Two of these a year hang a panoramic mirror below the cap of a rover's camera tower and let it be tilted from outside. From the cap's flat underside, the mirror's 68 mm back must lie 86 mm down, with a 12 mm stem rising 10.5 mm from it that has an M4 thread in its end; three adjusting screws come through the cap on an 80 mm circle, with M4 threads from 7 to 15 mm down, and can only pull upward. The cap's recess is 92 mm wide for the first 14 mm and the tube below it 104 mm. Nothing may block lines of sight that leave the axis 21.5 mm below the mirror's back and rise by up to 25 degrees; the mirror weighs about 0.14 kg and the air is dry.

Three screws can pull but not push, so the holder needs a fixed point to rock on. A hollow nose, 13 mm across, rises from the middle and bears on the cap. The screws pull a 90 mm flange upward round it, and tightening them against each other locks the tilt. M4 inserts, set in bosses under the flange, take repeated adjustment better than threads in nylon.

A 44 mm tube with 3 mm walls drops from the flange to the mirror's seat. A 12.3 mm socket centres the stem. Its screw goes in through the nose, whose 10 mm bore passes the 7 mm head.

The lower disc is 80 mm across. Its edge cuts the view at atan(21.5 / 40) = 28 degrees, just above the 25 required, so it could not be much wider. Six 7 mm posts tie it to the flange. Sintered nylon gives this nested shape in one piece.

The part in CadQuery (millimetres):

```python
"""Mirror holder. z runs up from the camera tower's foot: the cap's flat underside is at 451, the mirror's back at 365."""

from math import radians, tan
import cadquery as cq

TRAY_T = 4
TOWER_H = 465
TOP_T = 6
TUBE_TOP = TOWER_H - TOP_T
HOLDER_D, HOLDER_Z, HOLDER_FLOOR, HOLDER_TOP, HOLDER_POST_PCD = 80, 365, 15, 442, 70
HOLDER_FLANGE_D, HOLDER_PCD = 90, 80  # three screws, sealed in the cap, tilt the mirror from outside and lock it against each other
PIVOT_D, PIVOT_BORE = 13, 10  # the holder rocks on this nose under the cap; the mirror's screw goes in through it
TOP_FLOOR = TUBE_TOP - 8
MIRROR_STEM = 12
CLEARANCE = {2.5: 2.9, 3: 3.4, 4: 4.5, 5: 5.5, 8: 8.4}


def turned(points):
    """A turned piece from the (diameter, z) corners of its half section."""
    return cq.Workplane("XZ").polyline([(d / 2, z) for d, z in points]).close().revolve(360, (0, 0), (0, 1))


def insert_hole(size, depth):
    """Cutter for a drilled insert hole, down from z = 0; depth is that of its full diameter."""
    d = size + 1
    return turned([(0, 0.2), (d, 0.2), (d, -depth), (0, -depth - d / 2 / tan(radians(59)))])


floor, top = HOLDER_Z + HOLDER_FLOOR, HOLDER_TOP - TRAY_T

body = turned([
    (MIRROR_STEM + 0.3, HOLDER_Z + 0.5), (MIRROR_STEM + 1.3, HOLDER_Z),
    (HOLDER_D, HOLDER_Z), (HOLDER_D, HOLDER_Z + TRAY_T), (44, floor), (44, top), (HOLDER_FLANGE_D, top), (HOLDER_FLANGE_D, HOLDER_TOP),
    (44, HOLDER_TOP), (PIVOT_D, TOP_FLOOR), (PIVOT_BORE, TOP_FLOOR), (PIVOT_BORE, TOP_FLOOR - TRAY_T), (38, top), (38, floor),
    (CLEARANCE[4], floor), (CLEARANCE[4], floor - TRAY_T), (MIRROR_STEM + 0.3, floor - TRAY_T),
])

posts = (
    cq.Workplane("XY", origin=(0, 0, HOLDER_Z + 1))
    .polarArray(HOLDER_POST_PCD / 2, 0, 360, 6)
    .circle(3.5)
    .extrude(top - HOLDER_Z)
)

adjuster_bosses = (
    cq.Workplane("XY", origin=(0, 0, top))
    .polarArray(HOLDER_PCD / 2, 0, 360, 3)
    .circle(4.8)
    .extrude(-8)
)

cutter = insert_hole(4, 8.5).val()
adjuster_holes = (
    cq.Workplane("XY", origin=(0, 0, HOLDER_TOP))
    .polarArray(HOLDER_PCD / 2, 0, 360, 3)
    .eachpoint(lambda loc: cutter.moved(loc), useLocalCoordinates=True)
)

result = body.union(posts).union(adjuster_bosses).cut(adjuster_holes)
```
